Grippers are bolted to the end of a robot arm through this part, often by hire customers who change them weekly. Its tool side, 23 mm from the face of the last reducer's carrier, follows ISO 9409-1-125-6-M10: six M10 threads on a 125 mm circle, a 10 mm dowel hole on the same circle and an 80 mm centring recess. The carrier is 100 mm across, with six M8 threads on a 58 mm circle, an 8 mm pin on an 80 mm circle and an O-ring in its face; the fixed case begins 5 mm behind that face. Two M4 screws, 11 mm apart and 4 mm to the tool side of that face, hold a zero pointer on the flange's edge, and it reaches back over the case. The load is 80 kg centred 200 mm out, with peaks of 510 N m in roll and 800 N m in tilt. Make 300 a year.

Threads that are used every week wear out in aluminium, so the flange is quenched and tempered 42CrMo4, turned and nickel-plated.

It is 150 mm across, 10 mm less than the standard's rim, so tools must centre in the recess and not on the outside. The M10 threads are 16 mm deep. The recess is 8 mm deep, and below it the six M8 heads are sunk another 8 mm, which leaves 7 mm of steel under them. At 25 kN each they grip with 6 × 25 × 0.15 × 0.029 = 0.65 kN m against 0.51. Tilt adds 4 × 800/(6 × 0.058) = 9 kN to the worst one.

At the back a 3 mm deep rim centres on the carrier and stays 2 mm off the fixed case. The middle has no hole, so the flange also closes the reducer over its O-ring. A small flat on the edge carries the zero pointer.

CAD program (FreeCAD, mm):

```python
"""Tool flange."""

import math
import FreeCAD as App
import Part
from FreeCAD import Vector

STOCK = 3  # how far outside a hole's mouth its cutter starts
FLANGE_D, FLANGE_RECESS, FLANGE_PILOT, FLANGE_CIRCLE, FLANGE_DOWEL = 150, 3, (80, 8), 125, 10
FLANGE_REACH = 180
J6_FACE = 157
J6_CARRIER_D = 100
FLANGE_THICK = FLANGE_REACH - J6_FACE
FLANGE_FLAT = Vector(0, FLANGE_D / 2 - 0.9, 4)
C = 0.5  # chamfer on small edges

UP = Vector(0, 0, 1)
DOWN = Vector(0, 0, -1)
INWARD = Vector(0, -1, 0)


def ring(d, count, z, start=0):
    angles = [math.radians(start + 360 * k / count) for k in range(count)]
    return [Vector(d / 2 * math.cos(a), d / 2 * math.sin(a), z) for a in angles]


def turned(profile):
    """Revolves corners (radius, z) about z."""
    points = [Vector(x, 0, z) for x, z in profile]
    face = Part.Face(Part.makePolygon(points + points[:1]))
    return face.revolve(Vector(0, 0, 0), UP, 360)


def drill(points, way, steps):
    """Cutters for like holes with steps (radius, depth), each with its drill's point."""
    tip, depth = steps[-1]
    cutter = turned([(0, -STOCK), (steps[0][0], -STOCK), *steps, (0, depth + 0.6 * tip)])
    turn = App.Rotation(UP, way)
    return [cutter.transformed(App.Placement(p, turn).toMatrix()) for p in points]


r, pilot, carrier, floor = FLANGE_D / 2, FLANGE_PILOT[0] / 2, J6_CARRIER_D / 2, FLANGE_THICK - FLANGE_PILOT[1]
outside = [(r - 1, -FLANGE_RECESS), (r, 1 - FLANGE_RECESS), (r, FLANGE_THICK - 1), (r - 1, FLANGE_THICK)]
inside = [
    (pilot + C, FLANGE_THICK),
    (pilot, FLANGE_THICK - C),
    (pilot, floor),
    (0, floor),
    (0, 0),
    (carrier, 0),
    (carrier, C - FLANGE_RECESS),
    (carrier + C, -FLANGE_RECESS),
]
part = turned(outside + inside)

# flat for the pointer
part = part.cut(Part.makeBox(40, 2, 2 * FLANGE_THICK, FLANGE_FLAT - Vector(20, 0, FLANGE_THICK)))

# M8 flange bolts, counterbored from the pilot's floor
flange_bolts = drill(ring(58, 6, floor), DOWN, [(15 / 2, 8), (9 / 2, 8), (9 / 2, floor + 1)])

# M10 tool holes: thread 16 deep, tap drill 8.5
tool_holes = drill(ring(FLANGE_CIRCLE, 6, FLANGE_THICK, 30), DOWN, [(10 / 2, 16), (8.5 / 2, 16), (8.5 / 2, 19)])

# reamed holes for the tool's dowel and the carrier's dowel
tool_dowel = drill(
    [Vector(FLANGE_CIRCLE / 2, 0, FLANGE_THICK)],
    DOWN,
    [(FLANGE_DOWEL / 2, 13), ((FLANGE_DOWEL - 0.2) / 2, 13)],
)
carrier_dowel = drill(ring(80, 1, 0, 30), UP, [(8 / 2, 8.5), (7.8 / 2, 8.5)])

# M4 pointer bolts: thread 7.4 deep, tap drill 3.3
pointer_bolts = drill(
    [FLANGE_FLAT + Vector(x, 0, 0) for x in (-5.5, 5.5)],
    INWARD,
    [(4 / 2, 7.4), (3.3 / 2, 7.4), (3.3 / 2, 8.8)],
)

result = part.cut(flange_bolts + tool_holes + tool_dowel + carrier_dowel + pointer_bolts)
Part.show(result)
```
